This ring shows the last digit of a pipette's volume, drives the next digit and carries the dial's click. Levels are in mm above the seat it stands on.
- Seat: Ø8.5, 1.2 deep; thrust 3 N.
- Cup: Ø8.8 hole from 27.1 to 28.8; Ø15.2 inside.
- Spindle: a hexagon 5.5 across flats, 10 long, slides through from above and turns the ring. Its lower end moves between −4.8 and 6.4; a Ø5.2 shank follows.
- Click ring: ten blunt teeth with 40° flanks, 0.65 deep, press on the upper end at 30.3, round the plunger.
- Two more number rings turn on this one between 9.1 and 17.8, in bores of Ø8.7 to 8.8.
- Carry pinion: axis 8.4 away, module 0.6, eight teeth up to 18.7, every second one up to 19.8. Each turn moves it 90°; otherwise it is locked.
- Ten digits are read at 21.3, 90° clockwise from the pinion seen from above. One of the click's teeth points to the pinion.
- 50,000 a year.

Digit, carry and click must keep their angles to each other, so I mould them as one acetal piece, which also runs without oil at loads this small.

A long hub stands in the seat and takes the click's thrust, so the other two rings turn on it unloaded. Its hexagon is 9.8 mm long, with a 0.6 mm lead-in. With the spindle at its highest, 9.2 − 6.4 = 2.8 mm stay fully engaged. Above that the bore opens to Ø6.6, so only this length has to fit the spindle.

The drum is Ø14.6 and smooth for printing, with ten ticks beside the digits. Under it, a Ø12.9 disc lies against two of the pinion's long teeth and locks it. Below the disc, two teeth turn the pinion a quarter turn per revolution, and a notch in the disc lets it pass.

The upper end has ten V notches, 0.8 mm deep, so the blunt teeth bear on the flanks and not on the bottom. A groove in the drum's top evens out the wall, which would otherwise sink under the digits.

The part in build123d (millimetres):

```python
"""Tenths ring. Its hub runs in the cup, stands in the seat, and is the axle of the other two rings.

z = 0 is the upper edge of the digits' band, 22.6 above the seat. The heights among the constants
(COUNTER_TOP and all names in _H) count from a level 29.2 below the seat.
"""

from math import acos, cos, degrees, radians, sin, tan
from build123d import *

DRAFT = 0.009  # half a degree a side
PLAY, HEX_PLAY = 0.1, 0.06  # a side, in moulded running and slip fits; less round drawn bar, which is never over size
HEX_AF = 5.5
STOP_H = 28
MODULE = 0.6
RING_TEETH = 20
BACKLASH = 0.1
DRUM_R = 7.3
CARRY_R = 6.45
RING_PITCH, TENS_H = 6, 39.8
TENTHS_H = TENS_H + 2 * RING_PITCH
DRUM_L = 2.6
LOCK_L = 1
CARRY_L = 1.1
HUB_R, HUB_BORE, HUB_END_H, DRIVE_H = 4.35, 6.6, 29.2, 39  # the tenths ring's hub; its hexagon lies under DRIVE_H
TENTHS_RISE = 1.3
NECK_R = 4.8
JOURNAL_R = 4.3
HUB_FLOAT = 0.4
COVER_T = 1.8
CUP_L = 28.2
CUP_T = 1.7
CUP_H = STOP_H + COVER_T
COUNTER_TOP = CUP_H + CUP_L
CLICKS = 10
NOTCH = 0.8
FLANK = 40
CLICK_GAP = 0.2
CROWN_H = COUNTER_TOP + 1.5


def turned(*points):
    """A solid of revolution about z, from (radius, height) points; a third number rounds that corner."""
    half = Face(Wire.make_polygon([(r, 0, z) for r, z, *_ in points]))
    for r, z, corner in (point for point in points if len(point) == 3):
        half = half.fillet_2d(corner, half.vertices().sort_by_distance((r, 0, z))[:1])
    return Solid.revolve(half, 360, Axis.Z)


def polar(r, angle):
    return r * cos(radians(angle)), r * sin(radians(angle))


def hub_r(h):
    return HUB_R - DRAFT * (TENTHS_H - h)


def toothed(teeth, tip_r, angles):
    """A root disc with involute teeth at the given angles."""
    pitch_r = MODULE * teeth / 2
    base_r, root_r = pitch_r * cos(radians(20)), pitch_r - 1.2 * MODULE
    involute = lambda r: degrees(tan(acos(base_r / r)) - acos(base_r / r))
    half = lambda r: 90 / teeth - degrees(BACKLASH / 2 / pitch_r) + involute(pitch_r) - involute(r)
    flank = (base_r, (base_r + tip_r) / 2, tip_r)
    with BuildSketch() as wheel:
        Circle(root_r)
        for a in angles:
            with BuildLine():
                for side in (1, -1):
                    ThreePointArc(*(polar(r, a + side * half(r)) for r in flank))
                ThreePointArc(polar(tip_r, a + half(tip_r)), polar(tip_r, a), polar(tip_r, a - half(tip_r)))
                Polyline(polar(base_r, a + half(base_r)), (0, 0), polar(base_r, a - half(base_r)))
            make_face()
    return wheel.sketch


def drum(length):
    """A number ring's drum, smooth for its printed numerals."""
    return turned((0, -length), (DRUM_R - DRAFT * length, -length), (DRUM_R, 0), (0, 0))


def carry_works():
    """Under a drum: locking disc with one notch, and two carry teeth."""
    with BuildPart() as part:
        with BuildSketch(Plane.XY.offset(-DRUM_L)):
            add(toothed(RING_TEETH, CARRY_R, (9, 27)))
            with BuildLine():
                ThreePointArc(polar(CARRY_R, 9), polar(CARRY_R, 198), polar(CARRY_R, 27))
                Polyline(polar(CARRY_R, 27), (0, 0), polar(CARRY_R, 9))
            make_face()
        extrude(amount=-LOCK_L)
        with BuildSketch(Plane.XY.offset(-DRUM_L - LOCK_L)):
            add(toothed(RING_TEETH, CARRY_R, (9, 27)))
        extrude(amount=-CARRY_L)
    return part.part


def click_vees(crown):
    """The click's radial notches, or its teeth, for a tenths ring that ends at the height crown."""
    half, inner = NOTCH / tan(radians(FLANK)), HUB_BORE / 2 - PLAY
    with BuildPart() as vees:
        for k in range(CLICKS):
            with BuildSketch(Plane.YZ.rotated((0, 0, 360 * k / CLICKS)).offset(inner)), Locations((0, crown)):
                Polygon((0, -NOTCH), (half, 0), (half, CLICK_GAP), (-half, CLICK_GAP), (-half, 0), align=None)
        extrude(amount=NECK_R - inner)
    return vees.part


end, drive, top, bore = HUB_END_H - TENTHS_H, DRIVE_H - TENTHS_H, CROWN_H - TENTHS_H, HUB_BORE / 2
shoulder = COUNTER_TOP - CUP_T - HUB_FLOAT - TENTHS_H
with BuildPart() as ring:
    add([drum(DRUM_L), carry_works()])
    with BuildSketch():  # ticks at the half steps, beside the numerals
        Circle(DRUM_R)
        with PolarLocations(DRUM_R, CLICKS):
            Rectangle(0.5, 0.5, mode=Mode.SUBTRACT)
    extrude(amount=TENTHS_RISE)
    add(turned((0, end), (hub_r(HUB_END_H), end), (HUB_R, 0), (NECK_R + DRAFT * shoulder, 0), (NECK_R, shoulder),
               (JOURNAL_R, shoulder), (JOURNAL_R - DRAFT * (top - shoulder), top), (0, top)))
    add(click_vees(top), mode=Mode.SUBTRACT)
    add(turned((4.9, TENTHS_RISE), (5, -1.2, 0.35), (6, -1.2, 0.35), (6.1, TENTHS_RISE)), mode=Mode.SUBTRACT)
    add(turned((0, drive - 0.6), (bore - 0.6, drive - 0.6), (bore, drive), (bore + DRAFT * (top - drive), top), (0, top)), mode=Mode.SUBTRACT)
    with BuildSketch(Plane.XY.offset(drive)):  # the spindle slides in it
        RegularPolygon(HEX_AF / 2 + HEX_PLAY, 6, major_radius=False)
    extrude(amount=end - drive, taper=-0.52, mode=Mode.SUBTRACT)

result = ring.part
```
